While the first nut of a processor cold plate is tightened, the far corners try to lift. This latch, worked by one finger, holds a corner down.

Datum: stud axis on the base's top; x to the side, y to the end, z up.
- Pivot: a groove along y at x -6.4, 1.6 mm high, closed below by the base as far as y 4. Beyond that the base, 5.5 mm thick, is notched from x -10.5 to -4.8, and the notch's outboard wall is undercut at 30°, to x -1.9 at the underside.
- Fixed catch: 3 mm wide, at x -6.4, y 7.6, underside at z -10.5. The latch must clear it after a 30° swing outboard.
- Holder: a tower between y -5.95 and 1.3, with stops up to 9 mm from the pivot and a 0.5 mm hump to ride over.
- Nut: Ø9.1 above a Ø10.4 flange 1.5 mm thick, top at z 20.5, rises 6 mm, of which the last 2 mm are loose, off the stud's thread; a driver comes from above.
- Catch pull 32 N; finger force up to 15 N.
- Top below z 34 throughout.
- 20,000 a year.

One bent wire can be axle, hook, handle and spring together, so nothing has to be joined. It is stainless spring wire, bent on a CNC machine, tumbled and passivated.

The finger force sets the diameter. 15 N at the loop, 18.6 mm beyond the open stop, bends 1.5 mm wire with 840 MPa; 1.2 mm wire would see about 1,640 MPa.

Below the base, the wire drops through the notch, slants inward and returns as a toe under the catch. The pull therefore acts in line with the drop. The toe's heel sees about 370 MPa at 32 N, and the toe reaches 2.8 mm past the catch's centre.

Above, the loop leans outward when latched and stands upright when open. Its sides pass either side of the nut and driver. In its swing the loop's wide corner clears a nut just off its thread by 0.6 mm, and by only about 0.35 mm while the long leg rides over the hump. A nut lifted the full 6 mm stands about 1 mm in the way, and must first be let down. The long leg and the hooked end straddle the tower, so the loop pinches it and holds past the hump. Bent just as it sits, the wire would not pinch: leg and hook would stand 7.25 mm apart, just the tower's width. Both bends of the loop are therefore closed 3.5° further. That brings the hook in by about 2.2 mm, to about 5 mm from the leg while the wire is free, and on the tower the loop grips with about 9 N. Most bends have a 2.5 mm centreline radius, which leaves more than one wire diameter inside.

The part in CadQuery (millimetres):

```python
"""Right anti-tilt wire, drawn latched but free: the tower springs its loop open."""

from math import cos, radians, sin, tan
import cadquery as cq

WIRE_D, BEND_R, LOOP_R, WIRE_EDGE = 1.5, 2.5, 7, 0.3
AXLE_X, AXLE_Z, AXLE_Y0, AXLE_Y1 = -6.4, 0.8, -6.8, 7.6
LOOP_ARM, LOOP_ANGLE, LOOP_Y = 27.6, 60, 7.6
HOOK_ARM, HOOK_ANGLE, HOOK_Y0, HOOK_Y1 = 6.8, 100, 1.2, 6.2
KNEE_Z, HEEL_Y, TOE_Y, TOE_Z = -4, 0.5, 10.4, -11.6
PINCH = 3.5  # both bends of the loop are closed so many degrees further than they sit on the tower


def from_axle(arm, angle, aside=0):
    """x and z of a point at this arm and angle about the wire's axle, and so far aside toward the open position."""
    a = radians(angle)
    return AXLE_X + arm * cos(a) - aside * sin(a), AXLE_Z + arm * sin(a) + aside * cos(a)


def wire_corners(left=False):
    """The corners of the wire as it sits on the tower, from toe to hook, each with its bend radius."""
    hand = -1 if left else 1
    (loop_x, loop_z), (hook_x, hook_z) = from_axle(LOOP_ARM, LOOP_ANGLE), from_axle(HOOK_ARM, HOOK_ANGLE)
    return [(cq.Vector(x, hand * y, z), r) for x, y, z, r in (
        (AXLE_X, TOE_Y, TOE_Z, 0),  # foot, under the bolster plate's catch
        (AXLE_X, HEEL_Y, TOE_Z, BEND_R),
        (AXLE_X, AXLE_Y1, KNEE_Z, BEND_R),
        (AXLE_X, AXLE_Y1, AXLE_Z, BEND_R),  # axle under the retainer
        (AXLE_X, AXLE_Y0, AXLE_Z, BEND_R),  # long leg
        (loop_x, AXLE_Y0, loop_z, BEND_R),  # finger loop
        (loop_x, LOOP_Y, loop_z, LOOP_R),
        (hook_x, HOOK_Y1, hook_z, BEND_R),  # hook, sprung against the cheek
        (hook_x, HOOK_Y0, hook_z, 0))]


def close_bend(corners, k, angle):
    """The corners with bend k closed so many degrees further: the rest turns about the bend's centre, and straights keep their length."""
    (a, _), (b, r), (c, _) = corners[k - 1:k + 2]
    come, go = (b - a).normalized(), (c - b).normalized()
    half = come.getAngle(go) / 2
    centre, axis = b + (go - come).normalized() * (r / cos(half)), come.cross(go)
    corner = b + come * (r * (tan(half + radians(angle) / 2) - tan(half)))
    rest = [(cq.Vertex.makeVertex(*p.toTuple()).rotate(centre, centre + axis, angle).Center(), p_r) for p, p_r in corners[k + 1:]]
    return [*corners[:k], (corner, r), *rest]


left = False

corners = wire_corners(left)
for k in (5, 6):  # the loop's two bends
    corners = close_bend(corners, k, PINCH)
edges = []
here = corners[0][0]
for (a, _), (b, r), (c, _) in zip(corners, corners[1:], corners[2:]):
    come, go = (b - a).normalized(), (c - b).normalized()
    setback = r * tan(come.getAngle(go) / 2)
    bend = b - come * setback
    edges.append(cq.Edge.makeLine(here, bend))
    here = b + go * setback
    edges.append(cq.Edge.makeTangentArc(bend, come, here))
edges.append(cq.Edge.makeLine(here, corners[-1][0]))
path = cq.Workplane(obj=cq.Wire.assembleEdges(edges))

result = (
    cq.Workplane("XZ", origin=corners[0][0].toTuple())
    .circle(WIRE_D / 2)
    .sweep(path, transition="transformed")
    .faces("%PLANE")
    .edges()
    .chamfer(WIRE_EDGE)
)
```
